Each source in a crystal growth chamber has a blade that blocks its beam, 72 a year in all. The blade mounts on the end of an 8 mm shaft, against a shoulder at z = 0 with z pointing back along the shaft; a tenon 5.5 mm across flats and 0.4 mm high stands below it, with its flats parallel to x and an M4 thread. The beam's axis passes through x = 34, y = 75, z = −23 mm, at 45° to the shaft in a plane parallel to y and z. The source's mouth, 31.6 mm in bore, lies 14 mm from that point, toward +y and +z. The blade turns 70° in 0.15 s with 0.12 N m available, and faces arsenic and a source at 1,250 °C in ultra-high vacuum.

Low inertia and heat decide the blade: 0.5 mm tantalum sheet, laser-cut and folded once. A 52 mm paddle covers the 31.6 mm mouth with about 10 mm to spare all round. It weighs 18 g and sits 82 mm from the shaft, which makes 1.2e-4 kg m². The swing needs 217 rad/s², so the paddle takes 0.026 N m of the 0.12 available.

The 45° fold, 52 mm from the shaft, sets the paddle square to the beam and keeps it parallel to the source's mouth. An arm that tapers from 22 to 18 mm runs aslant to it.

At the shaft, an 8.2 × 5.6 mm slot fits over the tenon, so the flats carry the torque. The tenon is 0.1 mm lower than the sheet is thick, and the screw therefore clamps the blade.

CAD program (build123d, mm):

```python
"""Shutter blade."""

from collections import namedtuple
from math import atan2, cos, degrees, radians, sin
from build123d import *

STUBS = {25: 52, 40: 52, 63: 60, 100: 36, 160: 49}  # the tubes of the short ports, which are one piece with their flanges
SEAM_Z = 1270
WAFER_Z = 1370
SOURCE_TILT = 40
SOURCE_REACH = 490
SOURCE_AZIMUTHS = [-120 + 45 * k for k in range(8)]
SHUTTER_LEAD = 22.5
SHUTTER_DIP = 9
SHUTTER_REACH = 290
SHUTTER_INSIDE, BLADE_THROW, BLADE_D, BLADE_THICK = 116, 236, 52, 0.5
SHUTTER_SHAFT_D = 8
X = Vector(1, 0, 0)
Z = Vector(0, 0, 1)
CUT = Mode.SUBTRACT


def heading(azimuth, rise=0):
    """The unit vector at that angle from +x and above the horizontal."""
    return Vector(cos(radians(azimuth)) * cos(radians(rise)), sin(radians(azimuth)) * cos(radians(rise)), sin(radians(rise)))


def facing(origin, way):
    """A plane that looks that way, with its x level."""
    way = Vector(way).normalized()
    return Plane(origin, x_dir=X if abs(way.Z) > 0.9999 else Z.cross(way), z_dir=way)


Port = namedtuple("Port", "size face length")  # flange, its sealing plane looking outward, length of its tube


def port(size, start, way, reach, length=None):
    return Port(size, facing(Vector(start) + way * reach, way), length or STUBS[size])


WAFER_CENTRE = Z * WAFER_Z
HEAD_CENTRE = Z * SEAM_Z
SOURCE_PORTS = [port(63, WAFER_CENTRE, heading(a, SOURCE_TILT - 90), SOURCE_REACH, 195) for a in SOURCE_AZIMUTHS]
SHUTTER_PORTS = [port(25, HEAD_CENTRE, heading(a + SHUTTER_LEAD, -SHUTTER_DIP), SHUTTER_REACH) for a in SOURCE_AZIMUTHS]


def discs(d, z0, z1, at=((0, 0),), plane=Plane.XY, bore=0, mode=Mode.ADD):
    """Round bosses or tubes at those points of the plane, from z0 to z1 along its normal."""
    with BuildSketch(plane.offset(z0)) as sketch:
        with Locations(*at):
            Circle(d / 2)
            if bore:
                Circle(bore / 2, mode=CUT)
    extrude(sketch.sketch, z1 - z0, dir=plane.z_dir, mode=mode)


def pads(w, h, z0, z1, r=0, at=((0, 0),), plane=Plane.XY, mode=Mode.ADD):
    """Rectangular pads or pockets with corners of radius r."""
    with BuildSketch(plane.offset(z0)) as sketch:
        with Locations(*at):
            RectangleRounded(w, h, r) if r else Rectangle(w, h)
    extrude(sketch.sketch, z1 - z0, dir=plane.z_dir, mode=mode)


def prism(outline, z0, z1, plane=Plane.XY, r=0, mode=Mode.ADD):
    with BuildSketch(plane.offset(z0)) as sketch:
        Polygon(*outline, align=None)
        if r:
            fillet(sketch.vertices(), r)
    extrude(sketch.sketch, z1 - z0, dir=plane.z_dir, mode=mode)


def folded(path, thick, z0, z1, plane=Plane.XY):
    """Sheet whose middle follows the path, bent to an inside radius of one thickness."""
    with BuildSketch(plane.offset(z0)) as sketch:
        with BuildLine():
            FilletPolyline(*path, radius=1.5 * thick)
        trace(line_width=thick)
    extrude(sketch.sketch, z1 - z0, dir=plane.z_dir)


TENON = 5.5


def blade_layout():
    """The blade's own plane on the shutter port, and in it: the bend line's y, the bend's angle, and the paddle's centre across and beyond the bend."""
    shaft, source = SHUTTER_PORTS[0].face.offset(-SHUTTER_INSIDE), SOURCE_PORTS[0].face
    centre = shaft.to_local_coords(WAFER_CENTRE + source.z_dir * BLADE_THROW) + Z * BLADE_THICK / 2
    normal = shaft.to_local_coords(shaft.origin + source.z_dir)
    toward = Vector(normal.X, normal.Y)
    own = Plane((0, 0, -SHUTTER_INSIDE), toward.cross(Z), Z)
    angle = round(degrees(atan2(toward.length, normal.Z)))
    return own, round(centre.dot(normal) / toward.length), angle, round(centre.dot(own.x_dir)), round(-centre.Z / sin(radians(angle)))


def tenon_slot(thick):
    pads(SHUTTER_SHAFT_D + 0.2, TENON + 0.1, -thick, 0, mode=CUT)


_, bend, angle, across, beyond = blade_layout()
slope, half, arm = Vector(0, cos(radians(angle)), -sin(radians(angle))), BLADE_THICK / 2, 8
paddle = Plane((across, bend, -half), X, X.cross(slope))
side = 1 if across > 0 else -1
with BuildPart() as part:
    prism([(-side * arm, -arm), (side * arm, -arm), (across + side * arm, bend - 12), (across + side * arm, bend - 3), (across - side * arm, bend - 3), (-side * arm, arm)], -BLADE_THICK, 0)
    folded([(bend - 3, -half), (bend, -half), (bend + 3 * slope.Y, 3 * slope.Z - half)], BLADE_THICK, across - arm, across + arm, Plane.YZ)
    pads(2 * arm, beyond - 3, -half, half, 0, [(0, (beyond + 3) / 2)], paddle)
    discs(BLADE_D, -half, half, [(0, beyond)], paddle)
    tenon_slot(BLADE_THICK)

result = part.part
```
